Background: a holding brake presses its lined disc against a fixed plate at the rear. The plate takes the springs' force and half the braking torque. Distances are from the plate's seat, toward the rear.

- Three posts, 8 mm across, carry it on a 101 mm circle at 90°, 210° and 330°, each with an M4 screw whose head is 2.2 mm high.
- The lining bears on the front face between 78 and 91 mm diameter, with 1,026 N and up to 12 N m.
- Bosses in the cover behind begin at 3.3 mm; the cover's floor is at 5.7 mm.
- The housing is 113 mm inside. A hub 41 mm across turns in the middle.
- 3,000 pieces a year.

The bosses behind decide the thickness. Of the 3.3 mm available the plate takes 2.8 and keeps 0.5 mm clear. With the screw heads it reaches 5.0 mm, 0.7 short of the cover's floor.

Mild steel S235 gives the lining a plain steel face to work on. The plate is laser-cut from 3 mm sheet and ground on both faces, since the front one is a friction face and has to be flat for an even air gap.

It is a ring from 54 to 111 mm. The outside surrounds the 8 mm posts completely and clears the housing by 1 mm. The inside clears the hub by 6.5 mm and still lies well inward of the lining.

Three 4.5 mm holes take the screws. Each post carries 342 N of spring force and 79 N from the torque. How far the plate bows between the posts is to be tested.

The part in CadQuery (millimetres):

```python
"""Brake plate."""

import cadquery as cq

CLEAR = {2.5: 2.9, 3: 3.4, 4: 4.5, 5: 5.5}
BRAKE_PCD = 101
GUIDE_ANGLE = 90
BRAKE_PLATE_D = 111
PLATE_T = 2.8
PLATE_ID = 54
GUIDE_SCREW = 4


result = (
    cq.Workplane("XY")
    .circle(BRAKE_PLATE_D / 2)
    .circle(PLATE_ID / 2)
    .extrude(PLATE_T)
    .cut(
        cq.Workplane("XY")
        .polarArray(BRAKE_PCD / 2, GUIDE_ANGLE, 360, 3)
        .circle(CLEAR[GUIDE_SCREW] / 2)
        .extrude(PLATE_T)
    )
)
```
